The lower half of an adjustable shin brace carries the ankle pivot, 12 mm, and slides in a groove 30 mm wide and 5 mm deep, held by an M8 stud and an 8 mm pin 268 and 230 mm below the knee, so that the pivot sets from 370 to 450 mm below it. The grooved rail ends 280 mm below the knee, and the setting is read there. Heights count up from the pivot and depths inward from the groove's floor: a 30 mm thrust washer seats at depth 12; the ankle's housing, 52 mm wide and 85 high, has its face at depth 9, a 22 mm keyway to depth 12 and M6 threads at heights 43 and 72; M12 adjusters, 18 mm to each side at depth 17.2, reach height 98.4; and an outer cover needs M4 threads 20 mm to each side at height 34 and 14 mm at 68. One foot brings 1,230 N, 140 mm ahead and 68 mm inward; 100 a year.

The stud and pin pass through one 9 mm slot, with end centres at heights 102.5 and 219.5 mm, so the slot itself stops the travel at 370 and 450 mm. The upper part is 29.9 mm wide to slide in the groove. The foot widens to 52 mm to back the housing.

The washer's seat sets the thickness at 12 mm. Round it the inner face is milled back 3.1 mm. What stays is a 21.9 mm rib that keys the housing and ends in the washer's seat. The relief runs on to height 115, because the adjusters would otherwise cut into the fillets where the strut widens.

The weakest section is where slot and relief meet. Sideways bending of 1,230 × 62 mm gives about 173 MPa there, and 1,230 × 140 mm fore and aft about 109 MPa. Together that is about 280 MPa, so I mill it from 7075-T6 plate. It is hard anodised for sliding and has a 10 mm scale.

CAD program (OpenSCAD, mm):

```openscad
/* Shank strut. y runs up from the pivot and z outward; the groove's floor, from which the depths count, is at z = -19. */

$fn = 96;
eps = 0.01;

CLEAR = [[3, 3.4], [4, 4.5], [5, 5.5], [6, 6.6], [8, 9]];
SINK = 2.24;  // head of ISO 10642, in diameters
SHANK_RANGE = [370, 450];
SLIDE_PLAY = 0.1;
CLAMP_PITCH = 38;
LINK_T = 10;
RAIL_TO = 280;
RAIL_T = 14;
RAIL_GROOVE = 5;
SHANK_CLAMP = 249;
LEVER_D = 8;
STRUT_W = 30;
STRUT_T = 12;
STRUT_TOP = 236;
STRUT_Z1 = -LINK_T - RAIL_T + RAIL_GROOVE;
STRUT_Z0 = STRUT_Z1 - STRUT_T;
ANKLE_W = 52;
ANKLE_UP = 85;
ANKLE_R = 18;
ANKLE_TAPER = 30;
ANKLE_SCREWS = [[-20, 34], [20, 34], [-14, 68], [14, 68]];
ANKLE_REBATE = 3;
ANKLE_RIB_W = 22;
ANKLE_PLAY = 0.1;
HOUSING_SCREWS = [[0, 43], [0, 72]];
PIVOT_D = 12;
WASHER_D = 30;
HOUSING_Z1 = STRUT_Z0 + ANKLE_REBATE;
ADJUSTER_L = 20;
TICK_PITCH = 10;
TICK_W = 1;
TICK_DEEP = 0.3;

half = (STRUT_W - SLIDE_PLAY) / 2;
rib = (ANKLE_RIB_W - SLIDE_PLAY) / 2;
clear = ANKLE_UP + ADJUSTER_L + 10;

module block(x0, x1, y0, y1) {
    translate([x0, y0]) square([x1 - x0, y1 - y0]);
}

// A slot of width w between two centres.
module slot(a, b, w) {
    hull() for (p = [a, b]) translate(p) circle(d = w);
}

// Extrudes a sketch between two heights.
module raise(z0, z1) {
    translate([0, 0, z0]) linear_extrude(z1 - z0) children();
}

module drill(points, d) {
    for (p = points)
        translate([p[0], p[1], STRUT_Z0 - eps])
            cylinder(d = d, h = STRUT_T + 2 * eps);
}

// Countersunk clearance holes from the outer face.
module sink(points, d) {
    depth = (SINK - 1) * d / 2;
    drill(points, lookup(d, CLEAR));
    for (p = points)
        translate([p[0], p[1], STRUT_Z1 - depth])
            cylinder(r1 = d / 2, r2 = SINK * d / 2 + eps, h = depth + eps);
}

// Gives the inner corners of a sketch the radius r.
module round_inside(r) {
    offset(r = -r) offset(delta = r) children();
}

// The slot whose ends meet the clamp's two screws or pins at the shortest and the longest setting.
module clamp_slot(lengths, clamp, d) {
    play = (lookup(d, CLEAR) - d) / 2;
    slot([0, lengths[0] - clamp - CLAMP_PITCH / 2 + play],
         [0, lengths[1] - clamp + CLAMP_PITCH / 2 - play], lookup(d, CLEAR));
}

module ankle_sketch() {
    tip = -ANKLE_R / sin(ANKLE_TAPER);
    waist = tip + ANKLE_W / 2 / tan(ANKLE_TAPER);
    waist_r = 20;
    top_r = 4;
    hull() {
        circle(ANKLE_R);
        for (side = [-1, 1]) {
            translate([side * (ANKLE_W / 2 - waist_r), waist + waist_r * tan(ANKLE_TAPER / 2)])
                circle(waist_r);
            translate([side * (ANKLE_W / 2 - top_r), ANKLE_UP - top_r])
                circle(top_r);
        }
    }
}

module strut_sketch() {
    round_inside(4) {
        ankle_sketch();
        offset(r = 5) offset(delta = -5) block(-half, half, 0, STRUT_TOP);
    }
}

// The rib and the thrust washer's seat, which keep the full thickness.
module left() {
    round_inside(3.2) {
        circle(d = WASHER_D);
        block(-rib, rib, 0, STRUT_TOP);
        polygon([
            [rib, ANKLE_UP + 1], [half + 1, clear], [half + 1, STRUT_TOP],
            [-half - 1, STRUT_TOP], [-half - 1, clear], [-rib, ANKLE_UP + 1]
        ]);
    }
}

difference() {
    raise(STRUT_Z0, STRUT_Z1) strut_sketch();

    // takes the housing and clears the adjusters; a rib keys it, and ends in the thrust washer's seat
    raise(STRUT_Z0 - eps, HOUSING_Z1 + ANKLE_PLAY) difference() {
        block(-ANKLE_W, ANKLE_W, -ANKLE_W, clear);
        left();
    }

    raise(STRUT_Z0 - eps, STRUT_Z1 + eps) clamp_slot(SHANK_RANGE, SHANK_CLAMP, LEVER_D);
    drill(ANKLE_SCREWS, 4);
    sink(HOUSING_SCREWS, 6);
    drill([[0, 0]], PIVOT_D);

    for (y = [SHANK_RANGE[0] - RAIL_TO : TICK_PITCH : SHANK_RANGE[1] - RAIL_TO])
        raise(STRUT_Z1 - TICK_DEEP, STRUT_Z1 + eps) slot([7, y], [12, y], TICK_W);
}
```
